A prosthetic knee needs a smooth front that protects its mechanism and carries a kneeling wearer. Heights count from the mouth of the tube clamp below, and x forward from the tube's axis.
- It rides on two upright links, each lying 20.1 to 27.1 mm from the middle. Their front edges run straight from x = 38 at 58 mm up to x = 19.6 at 124 mm up, and on to x = 7.4 at 168 mm up. A 1.5 mm bevel along the outer face narrows each edge to 5.5 mm.
- Each edge has two 3 mm holes, 7 mm deep, pointing forward at 58 and 124 mm up, 23.2 mm from the middle.
- An air cylinder, 35 mm in diameter, swings between the links and must stay clear.
- The knee's upper block turns between the links' tops. Its nose reaches x = 43 from 172 mm up, and its shoulder, 48 mm in diameter about x = 24, overhangs the cover from 182 mm up.
- An assist lever's round lip wraps the links' lower ends. It reaches x = 43.2 and a height of 29.7 mm, and the hem must pass over it.
- Load: 1,000 N from the front, kneeling on one knee.
- Room under trousers: 75 mm wide, and no further forward than x = 60.
- The fitter pulls it off by hand to reach the valves.
- 600 a year, the same for left and right legs.

At 600 identical pieces a year a simple mould pays, so this is an injection-moulded PC-ABS shell with a 2.5 mm wall. It draws straight forward, and the sides have 1.5° of draft.

Kneeling load must reach the links without resting on the fastening. Six ribs, 1.2 mm thick at their tips, therefore seat on the links' front edges. The peg holes take most of the seat from two of them, which leaves some 53 mm² in all. Shared evenly, 1,000 N presses them with about 19 MPa. The cut that shapes the shell's back edge is kept to its wall, so that all six ribs end 0.05 mm from the links. Taken straight through, it would leave the top three 0.1 to 0.9 mm short, and the lower three alone would take about 56 MPa, where PC-ABS yields. The upper four ribs cross from link to link and stiffen the front. Most rib roots have a 0.7 mm radius to keep cracks from starting there.

Four pegs only hold the shell on. They are 2.9 mm in diameter for the 3 mm holes and enter 6 mm; a back edge cut straight through would leave the upper two only about 1.5 mm. Solid pegs of 3.1 mm would not come out by hand: 0.1 mm squeezes them to their yield, and at 50 MPa over 49 mm², with a friction of 0.2, each would hold with about 490 N. So each peg has three crush ribs instead, 0.2 mm wide, which stand out to 3.1 mm and bear on the first 2 mm of the hole. At 50 MPa over 1.2 mm² these grip with about 12 N a peg, or 48 N in all, and pull out forward. Before the link each peg thickens to 3.2 mm, so that its crush ribs draw from the mould. The shell is 67 mm wide at its fullest and reaches x = 52. Full cheeks and a rounded top keep trousers from catching.

The model, in FreeCAD:

```python
"""Knee cover."""

import math
import FreeCAD as App
import Part
from FreeCAD import Vector

LEFT, RIGHT = 1, -1
SIDES = (LEFT, RIGHT)
LEAD_IN = 0.4
PIVOT_A = (-3, 168)  # block to front links
PIVOT_D = (32, 46)  # lower pivot of the front links and of the cylinder
FLANGE_T = 1
SIDE_PLAY = 0.1
BLOCK_HALF = 19
LINK_INNER = BLOCK_HALF + FLANGE_T + SIDE_PLAY
LINK_FOOT = (34.5, 28.5)  # the links' lower ends, and the lever's lip round them, curve about this point
LINK_OUTLINE = [(*PIVOT_A, 10), (-22, 135, -25), (103, 116, 100), (19.5, 26, 4), (*LINK_FOOT, 6.5), (*PIVOT_D, 9)]
PEGS, PEG_Y, PEG_HOLE, PEG_TIGHT, PEG_L = (58, 124), 23.2, 3, 0.1, 6  # the cover's pegs are pressed into the links' front edges at these heights
CRUSH_W, CRUSH_L = 0.2, 1.8  # three crush ribs on each peg; with their sloping ends they bear on the first 2 mm of the hole
BAY_R = 5.5
COVER_WALL, COVER_DRAFT, COVER_ROUND = 2.5, 1.5, 1.2
COVER_ROWS = [(20, 44.7, 28, 38, 3, 30), (31, 46.2, 25.2, 38, 4.5, 30.1), (46, 48.3, 21.2, 38, 7, 30.6), (62, 50, 16.8, 37, 11.5, 31.6), (80, 51.4, 11.8, 34.5, 17, 32.7), (95, 52.1, 7.6, 30.5, 21, 33.3),
              (112, 52.2, 2.9, 23, 25, 33.3), (130, 51.2, 0.6, 13, 26.5, 32.1), (148, 50, 0.5, 4, 26.3, 29.8), (165, 49, 0.5, 0, 25.3, 27.4), (185, 48, 0.5, 0, 23.7, 24.8)]
COVER_TOP, COVER_HEM = [(-5, 182.2), (55, 180.1)], [(21.5, 24), (55, 34.5)]
COVER_EDGE = [(-5, 179.2), (3, 176.8), (7.6, 169.5), (12.3, 152), (16.3, 134), (20, 110), (22, 80), (22.2, 50), COVER_HEM[0]]
RIB_T, RIB_DRAFT, RIB_GAP, RIB_INNER = 1.2, 0.6, 0.05, LINK_INNER + 0.4  # the ribs seat on the links' front edges and carry a kneeling wearer
ROOT_R = 0.7  # where ribs meet the wall
RIBS = {PEGS[0]: None, 90: None, PEGS[1]: 42, 146: 37, 158: 36, 168: 36}  # z: the x at which the rib crosses from link to link, if it does


def even(rows, count):
    """Rows at even steps, on curves that pass through the given ones and never overshoot them."""
    steps = [math.hypot(b[0] - a[0], max(abs(v - u) for u, v in zip(a[1:], b[1:]))) for a, b in zip(rows, rows[1:])]
    rates = [[(v - u) / h for u, v in zip(a, b)] for a, b, h in zip(rows, rows[1:], steps)]
    slopes = [rates[0], *([2 * p * q / (p + q) if p * q > 0 else 0 for p, q in zip(a, b)] for a, b in zip(rates, rates[1:])), rates[-1]]
    for i in range(count):
        s, k = i * sum(steps) / (count - 1), 0
        while k < len(steps) - 1 and s > steps[k]:
            s, k = s - steps[k], k + 1
        t, h = s / steps[k], steps[k]
        yield [(1 + 2 * t) * (1 - t) ** 2 * a + t * (1 - t) ** 2 * h * p + t * t * (3 - 2 * t) * b + t * t * (t - 1) * h * q for a, b, p, q in zip(rows[k], rows[k + 1], slopes[k], slopes[k + 1])]


def wider(corners, by):
    """The corners of an outline that lies so much further out."""
    return [(x, y, r + by) for x, y, r in corners]


def belt(corners):
    """The face inside a line that runs anticlockwise round circles (x, y, radius): 0 is a sharp corner, a negative radius a hollow one."""
    ways = [math.atan2(b[1] - a[1], b[0] - a[0]) - math.acos((a[2] - b[2]) / math.dist(a[:2], b[:2])) for a, b in zip(corners, [*corners[1:], corners[0]])]
    on = lambda c, way: Vector(c[0] + c[2] * math.cos(way), c[1] + c[2] * math.sin(way), 0)
    edges = []
    for k, c in enumerate(corners):
        sweep = math.copysign(((ways[k] - ways[k - 1]) * math.copysign(1, c[2])) % math.tau, c[2])
        if c[2]:
            edges.append(Part.Arc(on(c, ways[k - 1]), on(c, ways[k - 1] + sweep / 2), on(c, ways[k])).toShape())
        edges.append(Part.makeLine(on(c, ways[k]), on(corners[(k + 1) % len(corners)], ways[k])))
    return Part.Face(Part.Wire(edges))


def side_view(corners):
    """An outline of (x, z, radius) in the middle plane."""
    return belt(corners).rotated(Vector(0, 0, 0), Vector(1, 0, 0), 90)


def polygon(points, y=0):
    """The face inside points (x, z), at that y."""
    return Part.Face(Part.makePolygon([Vector(x, y, z) for x, z in [*points, points[0]]]))


def cover_section(inset, z, front, facet, crease, r, half):
    """Across the cover at height z: the facet, a crease at each side of it, the round cheeks, and the sides with their draft."""
    turn, back = math.radians(crease), -20 - inset
    x = front - (r + (half - r - facet) * math.sin(turn)) / math.cos(turn)
    left = [(front - inset, facet - inset * math.tan(turn / 2), 0), (x, half - r, r - inset), (back, half - inset + (x - back) * math.tan(math.radians(COVER_DRAFT)), 0)]
    return belt([*((x, -y, r) for x, y, r in left[::-1]), *left]).OuterWire.translated(Vector(0, 0, z))


def above(line):
    """A block that fills the space above a line of two points (x, z)."""
    (x0, z0), (x1, z1) = line
    slope = math.degrees(math.atan2(z1 - z0, x1 - x0))
    block = Part.makeBox(400, 400, 400, Vector(-200, -200, 0))
    return block.rotated(Vector(0, 0, 0), Vector(0, 1, 0), -slope).translated(Vector(x0, 0, z0))


def cover_body(inset):
    """The cover as a solid between its top and its hem, set in by that much."""
    body = Part.makeLoft([cover_section(inset, *row) for row in even(COVER_ROWS, 19)], True, False, False, 8)
    body = body.cut(above(COVER_TOP))
    if not inset:
        top = max(body.Faces, key=lambda face: face.CenterOfMass.z)
        body = body.makeFillet(COVER_ROUND, [e for e in top.Edges if e.BoundBox.XMax > 0])
    return body.common(above(COVER_HEM))


def link_front(z):
    """The x of the front links' front edge at that height."""
    return max(v.X for v in side_view(LINK_OUTLINE).common(Part.makeLine(Vector(-50, 0, z), Vector(50, 0, z))).Vertexes)


def cover_room():
    """The inside of the cover, less its ribs and pegs."""
    lean, reach = math.tan(math.radians(RIB_DRAFT)), 50
    ribs = []
    for z, crossing in RIBS.items():
        x = link_front(z) - 1
        rib = polygon([(x, z + RIB_T / 2), (x, z - RIB_T / 2), (x + reach, z - RIB_T / 2 - reach * lean), (x + reach, z + RIB_T / 2 + reach * lean)], -reach).extrude(Vector(0, 2 * reach, 0))
        end = (crossing or x + 2 * reach) - BAY_R
        half = RIB_INNER - BAY_R
        bay = belt([(end, -half, BAY_R), (end, half, BAY_R), (x - 1, RIB_INNER + (end - x) * lean, 0), (x - 1, -RIB_INNER - (end - x) * lean, 0)]).extrude(Vector(0, 0, 2 * z))
        ribs.append(rib.cut(bay))
    links = side_view(wider(LINK_OUTLINE, RIB_GAP)).translated(Vector(0, -reach, 0)).extrude(Vector(0, 2 * reach, 0))
    ribs = ribs[0].multiFuse(ribs[1:]).cut(links)

    r, crest = (PEG_HOLE - PEG_TIGHT) / 2, (PEG_HOLE + PEG_TIGHT) / 2
    foot = PEG_HOLE / 2 + PEG_TIGHT  # before the link the peg is thicker than its crush ribs, so that they draw from the mould
    peg = polygon([(0, -PEG_L), (r - LEAD_IN, -PEG_L), (r, 2 * LEAD_IN - PEG_L), (r, 1), (foot, 1), (foot + reach * lean, reach - 2), (0, reach - 2)]).revolve(Vector(0, 0, 0), Vector(0, 0, 1), 360)
    crush = polygon([(r - LEAD_IN, -2 * CRUSH_L), (crest, -CRUSH_L), (crest, 2), (r - LEAD_IN, 2)], -CRUSH_W / 2).extrude(Vector(0, CRUSH_W, 0))
    pieces = [peg, *(crush.rotated(Vector(0, 0, 0), Vector(0, 0, 1), turn) for turn in (90, 210, 330))]
    pieces = [piece.rotated(Vector(0, 0, 0), Vector(0, 1, 0), 90) for piece in pieces]
    ribs = ribs.multiFuse([piece.translated(Vector(link_front(z), side * PEG_Y, z)) for z in PEGS for side in SIDES for piece in pieces]).removeSplitter()

    room = cover_body(COVER_WALL).cut(ribs)
    flanks = [face for face in room.Faces if isinstance(face.Surface, Part.Plane) and abs(face.normalAt(0, 0).z) > 0.99 and PEGS[0] + RIB_T < face.CenterOfMass.z < max(RIBS) + RIB_T]
    return room.makeFillet(ROOT_R, [edge for face in flanks for edge in face.Edges if isinstance(edge.Curve, Part.BSplineCurve)])


def behind_cover():
    """All that lies behind the cover's curved back edge, except inside its wall, where ribs and pegs reach further back."""
    (top, _), (hem, _) = COVER_EDGE[0], COVER_EDGE[-1]
    behind = side_prism(COVER_EDGE, [(hem, -50), (-80, -50), (-80, 250), (top, 250)])
    return behind.cut(cover_body(COVER_WALL + 0.1))  # a little further in than the wall, which is cut right through


def side_prism(line, corners):
    """A prism across a whole piece: a smooth line of (x, z), closed by straight ones."""
    curve = Part.BSplineCurve()
    curve.interpolate([Vector(x, -70, z) for x, z in line])
    ends = [Vector(x, -70, z) for x, z in [line[-1], *corners, line[0]]]
    outline = Part.Face(Part.Wire([curve.toShape(), *(Part.makeLine(a, b) for a, b in zip(ends, ends[1:]))]))
    return outline.extrude(Vector(0, 140, 0))


cover = cover_body(0)
cover = cover.cut(cover_room())
cover = cover.cut(behind_cover())

result = cover
Part.show(result)
```
